- This ring closes a sterile bottle by pressing a non-turning port insert onto a gasket.
- Datum: the insert's flange, upper face, z = 0, upward.
- Flange: 34.4 mm in diameter. From it rises a boss, 24.4 mm in diameter and 5.5 mm high, with tubes on top. The cap must slip round it.
- Bottle rim, gasket squeezed: z = -3.2. Thread 38-430, 37.3 mm over the crests, pitch 4.23 mm, 11 mm long from the rim.
- A flange on the neck, 42 mm across, has its top at z = -29.2; the cap mustn't reach it.
- Tightened by hand to 2.4 N m, perhaps with wet gloves.
- Wiped with ethanol, gamma sterilised, stored at -40 to +70 °C.
- Needed: 20,000 a year.

The cap has to turn without turning the tubes, so its top is open: a 25 mm hole leaves 0.3 mm a side round the boss, and a 2 mm shoulder presses the flange. The top then ends 3.5 mm below the tubes.

It is injection moulded in a medical polypropylene, a gamma-stabilised impact copolymer rated by its maker for -40 °C. Ordinary grades turn brittle from gamma and below about 0 °C, and the cap is stored tightened at down to -40 °C. The insert is polypropylene too, which is no more than a fair pair for sliding, but the silicone gasket grips the insert harder at much the same radius, so the cap slips first. An unscrewing core forms the thread, which the model still lacks: its bore is plain there.

The skirt reaches 26 mm below the shoulder, which leaves 3.2 mm to the neck's flange, so only the gasket ends the travel. Below the thread the bore opens by 0.3 mm a side to pass over the neck's thread.

At a radius of about 21 mm, 2.4 N m takes 114 N round the rim. Twenty-eight flutes, 0.5 mm deep, give the glove its hold above a plain 10 mm band. They leave about 1.7 mm of wall at the thinnest. Flutes and outside have 0.7° of draft and run out at the top.

CAD program (build123d, mm):

```python
"""Cap, upward from its lower rim at z = 0; the upper face of the insert's flange, the brief's datum, is at z = 26 here."""

from math import radians, tan
from build123d import *

THREAD_D = 37.3
BOSS_D = 24.4
CAP_D, CAP_H, CAP_TOP, CAP_PLAY, CAP_DRAFT = 43, 28, 2, 0.3, 0.7
BAND_H, BAND_STEP, FLUTES, FLUTE_R, FLUTE_DEPTH = 10, 0.2, 28, 1.8, 0.5
BLEND = 0.5
UP = (Align.CENTER, Align.CENTER, Align.MIN)


def turned(*points):
    """A solid of revolution about Z from its (radius, height) outline; a third number rounds that corner."""
    with BuildPart() as solid:
        with BuildSketch(Plane.XZ) as outline:
            with BuildLine():
                Polyline(*[p[:2] for p in points], close=True)
            make_face()
            for r, z, radius in (p for p in points if len(p) == 3):
                fillet(outline.vertices().sort_by_distance((r, z, 0))[0], radius)
        revolve()
    return solid.part


lean, ceiling, bore, opening = tan(radians(CAP_DRAFT)), CAP_H - CAP_TOP, THREAD_D / 2, BOSS_D / 2 + CAP_PLAY
band = CAP_D / 2 - BAND_H * lean
grip, top = band - BAND_STEP, CAP_D / 2 - CAP_H * lean - BAND_STEP
with BuildPart() as cap:
    add(turned((bore + CAP_PLAY + BAND_H * lean, 0), (CAP_D / 2, 0), (band, BAND_H), (grip, BAND_H), (top, CAP_H, 0.4),
               (opening, CAP_H), (opening, ceiling), (bore, ceiling, BLEND), (bore, BAND_H + 1), (bore + CAP_PLAY, BAND_H)))
    with Locations((0, 0, BAND_H)), PolarLocations(grip + FLUTE_R - FLUTE_DEPTH, FLUTES):
        Cone(FLUTE_R, FLUTE_R + CAP_H * lean, CAP_H, align=UP, mode=Mode.SUBTRACT)

result = cap.part
```
